- Last gear of a wheel gearbox in a robotic mower; it turns the wheel's axle.
- Datum: axle centre, z = 0 on the face of the retaining clip below the gear.
- Axle: 12 mm, with two flats 10 mm apart.
- Above: a ball bearing whose face is at z = 13 mm. Only its inner ring, 17.1 mm outside, may be touched.
- Mating pinion: module 1.25, 12 teeth, profile shift +0.3, z = -1 to 8 mm, axis 41.25 mm away. Ratio 4.5 to 1.
- Another gear turns below z = -1 mm; the case's screw bosses come within 35.7 mm of the axle.
- Torque: 4.5 N m rated, 8 N m with the wheel blocked. 40 rpm, greased.
- Yearly need: 20,000.

A ratio of 4.5 on a 12-tooth pinion gives 54 teeth, and the pinion's shift of +0.3 is answered with -0.3.

The bore decides the material. At 8 N m, flats 10 mm apart and 12.7 mm long see about 86 MPa at their edges, more than acetal can take. Hardened sintered steel carries that, and the press forms teeth, flatted bore and holes in one stroke, so nothing is cut or broached.

The toothed disc is 9 mm thick. A hub of 16.8 mm diameter carries on to z = 12.7 mm. It lengthens the grip on the flats, stays within the bearing's inner ring, and leaves 0.3 mm of end play.

Six 15 mm holes take out 6 × 177 × 9 mm³, about 66 g. The spokes between them are 4.5 mm wide and carry 8 / 0.0195 / 6 = 68 N each, a trivial load. The rim under the teeth stays almost 5 mm deep.

The model, in FreeCAD:

```python
"""Output gear. The clip's face, z = 0 in the brief, lies at z = 16 here."""

import math
import FreeCAD as App
import Part
from FreeCAD import Vector

MODULES = (0.8, 1.0, 1.25)
WHEEL_TEETH = (60, 54, 54)
SHIFT = 0.3
OUTPUT_Z = (16, 25, 29)
END_PLAY = 0.3
AXLE_D = 12
GEAR_FLATS = 10


def polar(radius, angle, z=0):
    return Vector(radius * math.cos(math.radians(angle)), radius * math.sin(math.radians(angle)), z)


def flatted(d, across):
    """A round section with two flats."""
    r, x = d / 2, across / 2
    y = math.sqrt(r ** 2 - x ** 2)
    return Part.Face(Part.Wire([
        Part.Arc(Vector(x, y, 0), Vector(0, r, 0), Vector(-x, y, 0)).toShape(),
        Part.LineSegment(Vector(-x, y, 0), Vector(-x, -y, 0)).toShape(),
        Part.Arc(Vector(-x, -y, 0), Vector(0, -r, 0), Vector(x, -y, 0)).toShape(),
        Part.LineSegment(Vector(x, -y, 0), Vector(x, y, 0)).toShape(),
    ]))


def teeth(module, count, shift):
    """An involute spur gear's outline: 20 degree pressure angle, a tooth on +x, 0.12 module of backlash in the pair."""
    pitch, pressure = module * count / 2, math.radians(20)
    base, tip, root = pitch * math.cos(pressure), pitch + module * (1 + shift), pitch - module * (1.25 - shift)

    def half(r):
        roll = math.acos(min(base / r, 1))
        return math.degrees((math.pi / 2 + 2 * shift * math.tan(pressure) - 0.06) / count + math.tan(pressure) - pressure - math.tan(roll) + roll)

    def flank(at, way):
        curve = Part.BSplineCurve()
        curve.interpolate([polar(r, at + way * half(r)) for r in radii])
        return curve.toShape()

    radii, edges = [max(base, root) + (tip - max(base, root)) * t for t in (0, 0.12, 0.35, 0.65, 1)], []
    for i in range(count):
        at, step = 360 * i / count, 360 / count
        edges.append(flank(at, -1))
        edges.append(Part.LineSegment(polar(tip, at - half(tip)), polar(tip, at + half(tip))).toShape())
        edges.append(flank(at, 1))
        edges.append(Part.Arc(polar(radii[0], at + half(radii[0])), polar(root - 0.05 * module, at + step / 2), polar(radii[0], at + step - half(radii[0]))).toShape())
    return Part.Face(Part.Wire(edges))


low, step, top = *OUTPUT_Z[:2], OUTPUT_Z[2] - END_PLAY

gear = teeth(MODULES[2], WHEEL_TEETH[2], -SHIFT).extrude(Vector(0, 0, step - low))
gear.translate(Vector(0, 0, low))
gear = gear.fuse(Part.makeCylinder(8.4, top - step, Vector(0, 0, step)))   # bears on the inner ring only

holes = [Part.makeCylinder(15 / 2, step - low, polar(19.5, 60 * i, low)) for i in range(6)]
bore = flatted(AXLE_D + 0.12, GEAR_FLATS + 0.12).extrude(Vector(0, 0, top - low))
bore.translate(Vector(0, 0, low))

result = gear.cut(holes + [bore]).removeSplitter()
Part.show(result)
```
